All of a robot's cables and air enter through the rear of its base, where this part closes a cast box. Taking the middle of the box's 256 × 177 mm rim as datum, M6 threads stand at x = −116, 0 and 116 mm, y = ±77 mm. Two heavy-duty sockets go side by side: each needs an opening of 35 × 110 mm and four M4 screws on 32 × 130 mm, and is 57 mm wide over its levers. Two air unions have M20 threads. Inside hang a small circuit board, on M3 standoffs 34 × 46 mm apart, and a battery holder with two M3 screws 34 mm apart. An earth stud of M6 is required. Protection is IP40, fitters push and pull the plugs by hand, and yearly demand is 300.

This is a flat panel with many openings, so I laser-cut it from S235 in one pass. At 4 mm the sheet gives the M4 socket screws one diameter of thread, so the sockets need no nuts behind the lid.

The outline matches the rim, with 10 mm corners and six 6.6 mm holes. IP40 needs no gasket on a milled rim. The sockets stand at x = ±38 mm, which leaves 19 mm between their levers for fingers. The air holes, 20.5 mm, go into the upper corners at (±90, 50.5).

Board and battery hang on either side of the sockets, at x = 82 and −82 mm. Their M3 threads are tapped in the sheet together with the M4.

The earth thread sits at the top centre. The lid is powder coated, with a bare patch there so that the lug touches steel.

The laser leaves sharp edges, and along the outline they could cut the hands that work the plugs. There they are broken by 0.4 mm on both faces before the lid is coated.

The model, in build123d:

```python
"""Connector lid, seen from outside: x to the right, y up, z outward from the inner face. The origin lies 93.5 mm below the middle of the rim."""

import math
from collections import namedtuple
from build123d import *

UP = (0, 0, 1)
REAR = (1, 0, 0)
FAR = (0, 1, 0)
ORIGIN = (0, 0, 0)
PITCH = {3: 0.5, 4: 0.7, 5: 0.8, 6: 1, 8: 1.25, 10: 1.5, 12: 1.75, 16: 2, 20: 2.5, 24: 3}  # ISO 261 coarse
CLEAR = {3: 3.4, 4: 4.5, 5: 5.5, 6: 6.6, 8: 9, 10: 11, 12: 13.5, 16: 17.5, 20: 22}  # ISO 273 medium
LEAD_IN = 1
Seat = namedtuple("Seat", "name at way d depth island mouth", defaults=(0, 0))  # round pocket with its floor at "at"; mouth: height of a fit's lead-in
Flat = namedtuple("Flat", "name at way w h depth")  # faced pad
Slot = namedtuple("Slot", "name at way along length width depth")  # with round ends
Scallops = namedtuple("Scallops", "name points way at d depth")  # seats behind a flange, cut from its rim by a disc of that diameter with its centre on each point
Holes = namedtuple("Holes", "name points way d depth kind fine", defaults=("drill", None))  # kind: drill, deep, tap, ream or sink; fine: a pitch that is not the coarse one


def frame(at, way=UP, x=None):
    return Plane(origin=at, z_dir=way, x_dir=x or (FAR if abs(Vector(way).X) > 0.99 else REAR)).location


BASE_CLEAR = 5
BOX_W = 256
BOX_TOP = 182
BOX_Z = (BASE_CLEAR + BOX_TOP) / 2
LID_T = 4
EDGE_BREAK = 0.4  # on both faces of the outline, which hands meet
LID_SCREWS = [(y, BOX_Z + z) for y in (-116, 0, 116) for z in (-77, 77)]
SOCKETS, SOCKET_CUT, SOCKET_SCREWS = [(-38, BOX_Z), (38, BOX_Z)], (35, 110), [(x, y) for x in (-16, 16) for y in (-65, 65)]  # size 24 B housings, EN 175301-801
AIR_INLETS = [(-90, 144), (90, 144)]
BULKHEAD_D = 20
BOARD_AT = (82, 85)
BOARD_HOLES = [(x, y) for x in (-17, 17) for y in (-23, 23)]
BATTERY_AT = (-82, 94)
BATTERY_SCREWS = [(-17, 0), (17, 0)]
EARTH_AT = (0, 148)
LID_TAPS = [Holes("socket screws", [(x + u, y + v, LID_T) for x, y in SOCKETS for u, v in SOCKET_SCREWS], UP, 4, LID_T + 2, "tap"),
            Holes("board and battery", [(x + u, y + v, LID_T) for (x, y), holes in ((BOARD_AT, BOARD_HOLES), (BATTERY_AT, BATTERY_SCREWS)) for u, v in holes], UP, 3, LID_T + 2, "tap"),
            Holes("earth stud", [(*EARTH_AT, LID_T)], UP, 6, LID_T + 2, "tap")]


def chamfered(corners):
    """The corners with each chamfer written out as two."""
    out = []
    for k, c in enumerate(corners):
        if len(c) > 2 and c[2] < 0:
            for other in (corners[k - 1], corners[(k + 1) % len(corners)]):
                share = -c[2] / math.dist(c[:2], other[:2])
                out.append((c[0] + (other[0] - c[0]) * share, c[1] + (other[1] - c[1]) * share))
        else:
            out.append(c)
    return out


def outline(corners):
    corners = chamfered(corners)
    if sum(a[0] * b[1] - a[1] * b[0] for a, b in zip(corners, corners[1:] + corners[:1])) < 0:
        corners = corners[::-1]
    bends = []
    for k, c in enumerate(corners):
        here = Vector(*c[:2])
        back, on = ((Vector(*other[:2]) - here).normalized() for other in (corners[k - 1], corners[(k + 1) % len(corners)]))
        half = math.radians(back.get_angle(on)) / 2
        bends.append([here + back * (c[2] / math.tan(half)), here + (back + on).normalized() * (c[2] / math.sin(half) - c[2]), here + on * (c[2] / math.tan(half))] if len(c) > 2 else [here])
    with BuildSketch() as sketch:
        with BuildLine():
            for k, bend in enumerate(bends):
                assert (bend[0] - bends[k - 1][-1]).dot(Vector(*corners[k][:2]) - Vector(*corners[k - 1][:2])) > 0, f"radii overlap at {corners[k]}"
                Line(bends[k - 1][-1], bend[0])
                if len(bend) > 1:
                    ThreePointArc(*bend)
        make_face()
    return sketch.sketch


def oblong(x0, x1, y0, y1, radius):
    return outline([(x0, y0, radius), (x1, y0, radius), (x1, y1, radius), (x0, y1, radius)])


def turned(profile, at=ORIGIN, way=UP):
    with BuildPart() as body:
        revolve(Plane.XZ * outline(profile), Axis.Z)
    return frame(at, way) * body.part


def rod(d, z0, z1, at=ORIGIN, way=UP, bore=0):
    return turned([(bore / 2, z0), (d / 2, z0), (d / 2, z1), (bore / 2, z1)], at, way)


def prism(sketch, at, way, length):
    with BuildPart() as body:
        extrude(sketch, amount=length, dir=UP)
    return frame(at, way) * body.part


def pilot_hole(cut):
    """Diameter and depth of the drill that makes or prepares a hole."""
    if cut.kind == "tap":
        pitch = cut.fine or PITCH[cut.d]
        return {8: 6.8, 12: 10.2}.get(cut.d, cut.d - pitch), cut.depth + 2.5 * pitch
    return (round(cut.d - 0.3, 1), cut.depth + 2) if cut.kind == "ream" else (cut.d, cut.depth)


def slot_mouth(cut):
    with BuildSketch(Plane(frame(cut.at, cut.way, cut.along))) as mouth:
        SlotOverall(cut.length, cut.width)
    return mouth.sketch


def removed(cut):
    """The solids that a machined feature takes away."""
    if isinstance(cut, Slot):
        return [Solid.extrude(slot_mouth(cut).face(), Vector(cut.way) * -cut.depth)]
    if isinstance(cut, Scallops):
        return [rod(cut.d, -cut.depth, 0, p, cut.way) for p in cut.points]
    if isinstance(cut, Flat):
        return [prism(oblong(-cut.w / 2, cut.w / 2, -cut.h / 2, cut.h / 2, 20), cut.at, cut.way, cut.depth)]
    if isinstance(cut, Seat):
        r, ri = cut.d / 2, cut.island / 2
        outer = [(r, cut.mouth - LEAD_IN), (r + LEAD_IN, cut.mouth), (r + LEAD_IN, cut.depth)] if cut.mouth and not ri else [(r, cut.depth)]
        inner = [(ri - LEAD_IN, cut.depth), (ri - LEAD_IN, cut.mouth), (ri, cut.mouth - LEAD_IN)] if cut.mouth and ri else [(ri, cut.depth)]
        return [turned([(ri, 0), (r, 0), *outer, *inner], cut.at, cut.way)]
    d, depth = pilot_hole(cut)
    tip = 0 if cut.kind == "sink" else d / 2 * math.tan(math.radians(31 if cut.kind == "deep" else 20))
    step = [(d / 2, -cut.depth), (cut.d / 2, -cut.depth)] if d != cut.d else []
    hole = turned([(0, -depth - tip), (d / 2, -depth), *step, (cut.d / 2, 0.5), (0, 0.5)])
    return [frame(p, cut.way) * hole for p in cut.points]


def machine(cuts):
    if cuts:
        add([solid for cut in cuts for solid in removed(cut)], mode=Mode.SUBTRACT)


def connector_lid_blank():
    with BuildSketch() as blank:
        with Locations((0, BOX_Z)):
            RectangleRounded(BOX_W, BOX_TOP - BASE_CLEAR, 10)
        with Locations(LID_SCREWS):
            Circle(CLEAR[6] / 2, mode=Mode.SUBTRACT)
        with Locations(SOCKETS):
            RectangleRounded(*SOCKET_CUT, 2, mode=Mode.SUBTRACT)
        with Locations(AIR_INLETS):
            Circle(BULKHEAD_D / 2 + 0.25, mode=Mode.SUBTRACT)
    return blank.sketch


with BuildPart() as lid:
    extrude(connector_lid_blank(), amount=LID_T)
    chamfer([edge for face in lid.faces().filter_by(Plane.XY) for edge in face.outer_wire().edges()], EDGE_BREAK)
    machine(LID_TAPS)

result = lid.part
```
